- Holds one end of a payload rail above the frame of a tracked vehicle.
- Datum: X from the vehicle's centre line, Z from the ground.
- Above: the rail, a 40 x 20 x 2 mm tube lying flat, its centre line at Z 216. Its top face ends at X 105.
- Below: a frame beam with its flat top at Z 125, from X 140 to 170.
- Beside it: a moving rubber belt, inner edge at X 145, from Z 186 up to 219.
- Load: 125 N downward, threefold in a bump.
- On half of the legs a 3.6 mm control lead comes down, held by a push-in tie for a 4.5 mm hole.
- Wet and muddy; coated with the frame after welding.
- 1,200 a year.

A vertical leg on the beam would meet the belt, so the leg has to lean inward as it rises. At 30° from the vertical it runs from the rail's end to the beam's top and passes the belt's edge by about 14.5 mm.

I use the rail's own section, 40 x 20 x 2 mm S235 tube, so the mitred joint matches all round. With this lean, the mitre at the rail and the level foot on the beam both come out as 30° cuts. One saw setting makes both ends, and all four legs are alike. The length is 105 mm on the centre line.

In a bump, 375 N acts over 52.5 mm of sideways offset: 19.7 N m, or about 14 MPa in the tube.

One 4.5 mm hole in the middle of the inner face vents the closed tube during welding and later takes the cable tie.

The part in CadQuery (millimetres):

```python
"""Rail leg.

The origin is the middle of its centre line. X runs down the leg, and +Y faces outward and up from the vehicle.
"""

from math import cos, radians, tan
import cadquery as cq

M4_HOLE = 4.5
BEAM_H = 60
TUBE_WALL = 2
TUBE_R = 3
FLOOR_Z = 65
BEAM_TOP = FLOOR_Z + BEAM_H
RAIL_W = 40
RAIL_H = 20
RAIL_TOP = 226
SPLAY = 30
MITRE = (90 - SPLAY) / 2
RAIL_Z = RAIL_TOP - RAIL_H / 2
LEG_L = (RAIL_Z - BEAM_TOP) / cos(radians(SPLAY))


def mitred_tube(length):
    """Rail tube along X, its long face toward +Y."""
    cut = RAIL_H / 2 * tan(radians(MITRE))
    bore = (
        cq.Workplane("XY")
        .box(2 * length, RAIL_H - 2 * TUBE_WALL, RAIL_W - 2 * TUBE_WALL)
        .edges("|X")
        .fillet(TUBE_R - TUBE_WALL)
    )
    mitres = (
        cq.Workplane("XY")
        .polyline([
            (-length / 2 + 2 * cut, -RAIL_H),
            (length / 2 - 2 * cut, -RAIL_H),
            (length / 2 + 2 * cut, RAIL_H),
            (-length / 2 - 2 * cut, RAIL_H),
        ])
        .close()
        .extrude(RAIL_W, both=True)
    )
    return (
        cq.Workplane("XY")
        .box(2 * length, RAIL_H, RAIL_W)
        .edges("|X")
        .fillet(TUBE_R)
        .cut(bore)
        .intersect(mitres)
    )


leg = mitred_tube(LEG_L).cut(
    cq.Workplane("XZ").circle(M4_HOLE / 2).extrude(RAIL_H)
)

result = leg
```
